- Two of these hold the rear feet of a mower's electrical cabinet to a cross tube of the frame, so 600 a year are needed.
- Datum: the foot bolt's axis, at the underside of the cabinet's floor.
- The floor is 2 mm sheet with a 6.6 mm hole. The M6 × 10 bolt comes from inside the cabinet; nobody can easily hold a nut below.
- The cross tube is 32 mm in diameter and runs crosswise. Its axis is 26 mm behind the datum and 22 mm below it.
- A cable gland leaves 19 mm free on the inboard side of the bolt.
- Load: the cabinet weighs about 20 kg. At 3 g shared by two tabs, that is 300 N up or down at the bolt.
- Rain, hosing and engine vibration.

The crest of the tube lies 22 − 16 = 6 mm under the floor, so a flat 6 mm plate laid on the crest fills the gap and needs no fold. It is cut by laser from S235 and welded to the tube.

The bolt stands 26 mm ahead of the crest, which makes the tab a short cantilever: 300 N × 26 mm = 7.8 N m. At 36 mm wide its section modulus is 216 mm³, so the stress is 36 MPa. Half that width, 18 mm, also stays clear of the gland.

The hole is drilled and tapped M6 in a jig, which does away with the nut. Six millimetres of thread is one bolt diameter. The plate runs 6 mm past the crest at the rear to give the weld a ledge, and 14 mm past the bolt at the front. Its corners are rounded to 4 mm.

CAD program (CadQuery, mm):

```python
"""Cabinet tab. The origin is on the foot bolt's axis at the tab's underside, 6 below the brief's datum; forward is +x, up is +z."""

import cadquery as cq

SIDES = {-1: "right", 1: "left"}
REAR_X = -418
TAB_T = 6
FOOT_BOLTS = [(-392, s * 52) for s in SIDES]


def make_cabinet_tab():
    x0, x1 = REAR_X - FOOT_BOLTS[0][0] - 6, 14
    return (
        cq.Workplane("XY")
        .center((x0 + x1) / 2, 0)
        .rect(x1 - x0, 36)
        .extrude(TAB_T)
        .edges("|Z")
        .fillet(4)
        .cut(cq.Workplane("XY").circle(6 / 2).extrude(TAB_T))
    )


result = make_cabinet_tab()
```
